A robot's claw has eight pivots, and one kind of pin should do for all of them.

1. Four pins pass through two steel plates, each 1.17 mm thick and 12.7 mm apart, with a 12.4 mm long link hub or a hub and spring between them.
2. Four pass through a moulded finger 15 mm thick, with a link in its slot.
3. All holes are 4.2 mm. The links must turn freely, and nothing may be clamped.
4. A stalled motor loads a pin sideways with up to 250 N, spread over the hub.
5. The pin goes in from one side and is held on the other by a DIN 6799 clip of size 3.2, 0.6 mm thick. It can be taken out for repair.
6. 160,000 a year, for dry rooms.

The two stacks measure 15.04 and 15 mm, so one length under the head suits both: 15.34 mm to the clip's groove, which leaves about 0.3 mm of play.

The shank is 4 mm. Between plates 13.87 mm apart at their middles, 250 N spread over a 12.4 mm hub bends it with 480 N mm, and 480 / 6.28 = 76 MPa. That is modest for C10C, which heading also hardens a little.

The head is a low dome, 7.4 mm across and 1.5 mm high, wide enough not to pull through a 4.2 mm hole. Beyond the 3.2 mm groove a 1.4 mm tail backs the clip, with a small taper at its end to find the holes.

At 160,000 a year the pin is headed from wire in two blows and the groove is rolled, so no metal is cut. Blackening is enough for a dry room.

The part in build123d (millimetres):

```python
"""Claw pin."""

from build123d import *

PITCH = 12.7
SHEET = 1.17
PLATE_GAP = PITCH
PIN_D = 4
PIN_HEAD = 7.4
PIN_HEAD_H = 1.5
PIN_RIM = 0.5
PIN_GRIP = PLATE_GAP + 2 * SHEET + 0.3
CLIP_GROOVE, CLIP_T, PIN_TAIL = 3.2, 0.6, 1.4  # DIN 6799 size 3.2

groove, end = -PIN_GRIP - CLIP_T - 0.05, -PIN_GRIP - CLIP_T - PIN_TAIL
with BuildPart() as part:
    with BuildSketch(Plane.XZ):
        with BuildLine():
            Polyline((0, PIN_HEAD_H), (0, end), (PIN_D / 2 - 0.3, end), (PIN_D / 2, end + 0.4), (PIN_D / 2, groove), (CLIP_GROOVE / 2, groove),
                     (CLIP_GROOVE / 2, -PIN_GRIP), (PIN_D / 2, -PIN_GRIP), (PIN_D / 2, 0), (PIN_HEAD / 2, 0), (PIN_HEAD / 2, PIN_RIM))
            TangentArc((0, PIN_HEAD_H), (PIN_HEAD / 2, PIN_RIM), tangent=(1, 0))
        make_face()
    revolve(axis=Axis.Z)

result = part.part
```
